The caps over the input shaft's bearings are packed out from the housing to set the shaft's end play. This part is the base leaf of that packing, one under each of the two caps, so 2,000 a year. The least packing any cap needs is 0.3 mm; finer leaves for trimming are separate.

Take the bearing axis as datum. The housing bore is 50.322 mm. At one end the bearing cup, 50.292 mm in diameter, stands out through the packing to meet the cap; at the other, a 50.27 mm ring does. Four 5/16-18 UNC screws sit on a 46 mm square and pass through 8.4 mm holes in the cap. The cap's outline is a 72 mm square with its corners cut to an 87 mm circle.

The leaf is squeezed by the screws, laid in liquid sealant and must not creep, or the end play changes. It meets oil up to 95 °C.

A packing that sets end play must keep its thickness under screw load for years. That rules out paper or plastic, so I use steel sheet, DC01, 0.3 mm thick. One leaf then makes the smallest packing.

The bore is 50.59 mm. It clears the protruding cup by 0.15 mm all round, so the leaf can never be pinched between cup and cap. Outline and 8.4 mm screw holes follow the cap.

The narrowest place is between bore and screw hole: 32.5 - 4.2 - 25.3 = 3.0 mm. That is wide enough to handle and to carry an unbroken line of sealant. The leaf is cut flat by laser, with no forming, and the same cutting path serves other thicknesses.

The part in FreeCAD (millimetres):

```python
"""Input thick shim."""

import FreeCAD as App
import Part
from FreeCAD import Vector

SCREW_CLEAR = 8.4
BEARING_OD = 50.292
SQUARE, WIDTH, CORNER = 46, 72, 43.5
SHIM_PLAY = 0.3
THICK = 0.3


def screw_square():
    return [Vector(x, y, 0) for x in (-SQUARE / 2, SQUARE / 2) for y in (-SQUARE / 2, SQUARE / 2)]


def cap_outline(thickness):
    outline = Part.makeBox(WIDTH, WIDTH, thickness, Vector(-WIDTH / 2, -WIDTH / 2, 0))
    outline = outline.common(Part.makeCylinder(CORNER, thickness))
    screws = [Part.makeCylinder(SCREW_CLEAR / 2, thickness + 2, p - Vector(0, 0, 1)) for p in screw_square()]
    return outline.cut(screws)


def make_shim(thickness):
    hole = Part.makeCylinder((BEARING_OD + SHIM_PLAY) / 2, thickness + 2, Vector(0, 0, -1))
    return cap_outline(thickness).cut(hole)


result = make_shim(THICK)
Part.show(result)
```
